- Closes two hand openings in the side of a boring machine's hollow column, through which a fitter reaches hoses and screws.
- Datum: the openings' upright centreline and the lower edge of the lower one, in mm.
- Openings: 102 wide, at heights 0 to 215 and 247 to 357.
- The wall is 3 thick, and flat from 72 behind the centreline to 77 ahead of it, up to height 386. It has six M5 threads, 61 each side of the centreline at heights -10, 179 and 368.
- Inside, a valve's 7 mm release button faces out, 25 ahead of the centreline at height 256.5. It ends 6 behind the wall's outer face. It must be pressed with the openings shut.
- A buffer on the same wall reaches up to height -25.
- No load; chipboard dust.
- 600 a year.

One flat sheet covers both openings, because only a 32 mm strip of wall parts them; two covers would need more screws and more handling. It is laser-cut from S235, 1.52 mm thick since it carries nothing, and coated.

The sheet is 142 x 397 mm and laps the openings by 20 mm at the sides, top and bottom. That gives the six screws a seat 10 mm outside the openings, and still leaves 5 mm above the buffer. Its holes are 5.5 mm for M5, and the corners have an 8 mm radius.

A 6 mm hole lies over the release button, so a thin rod can let the held air out with the cover on. The button is 7 mm wide and cannot come through.

CAD program (FreeCAD, mm):

```python
"""Column cover. The origin is on the openings' upright centreline, 42.71 below the lower edge of the lower one.
x points ahead and z up; the cover's outer face is y = 0, and it lies on the wall at y = -1.52."""

import FreeCAD as App
import Part
from FreeCAD import Vector

HATCH_T = 1.52
BED_T = 6.35
DECK_T = 7.94
TABLE_Z = 800
TOP_T = 12
FRAME_TOP = TABLE_Z - TOP_T
BED_Z = FRAME_TOP + BED_T
OPENING_CORNER = 8
RAIL_H = 33
RAIL_Z = BED_Z + RAIL_H
BLOCK_RISE = 27
DECK_Z = RAIL_Z + BLOCK_RISE
COLUMN_Z = DECK_Z + DECK_T
WINDOW_X, WINDOW_W = -210, 102  # the openings' centreline on the machine, and their width
WINDOWS = ((905, 1120), (1152, 1262))
WINDOW_LAP = 20
WINDOW_SCREWS = [(s * (WINDOW_W + WINDOW_LAP) / 2, z) for s in (-1, 1) for z in range(895, 1276, 189)]
RELEASE_HOLE = 6  # in the cover, over the check valve's button
CYLINDER_X = -185
CYLINDER_Z = 1145
CYLINDER_L = 186
CAP_H = 33
CYLINDER_PORTS = (CAP_H / 2, CYLINDER_L - CAP_H / 2)
CLEAR = {3: 3.4, 4: 4.5, 5: 5.5, 6: 6.6, 8: 9, 10: 11}


def pierce(shape, d, *points):
    return shape.cut([Part.makeCylinder(d / 2, HATCH_T + 2, Vector(x, 1, z), Vector(0, -1, 0)) for x, z in points])


width = WINDOW_W + 2 * WINDOW_LAP
bottom, top = WINDOWS[0][0] - WINDOW_LAP, WINDOWS[1][1] + WINDOW_LAP
cover = Part.makeBox(width, HATCH_T, top - bottom, Vector(-width / 2, -HATCH_T, bottom))
cover = cover.makeFillet(OPENING_CORNER, [e for e in cover.Edges if e.BoundBox.YLength > HATCH_T / 2])
cover = pierce(cover, CLEAR[5], *WINDOW_SCREWS)
cover = pierce(cover, RELEASE_HOLE, (CYLINDER_X - WINDOW_X, CYLINDER_Z + CYLINDER_PORTS[0]))

result = cover.translated(Vector(0, 0, -COLUMN_Z))
Part.show(result)
```
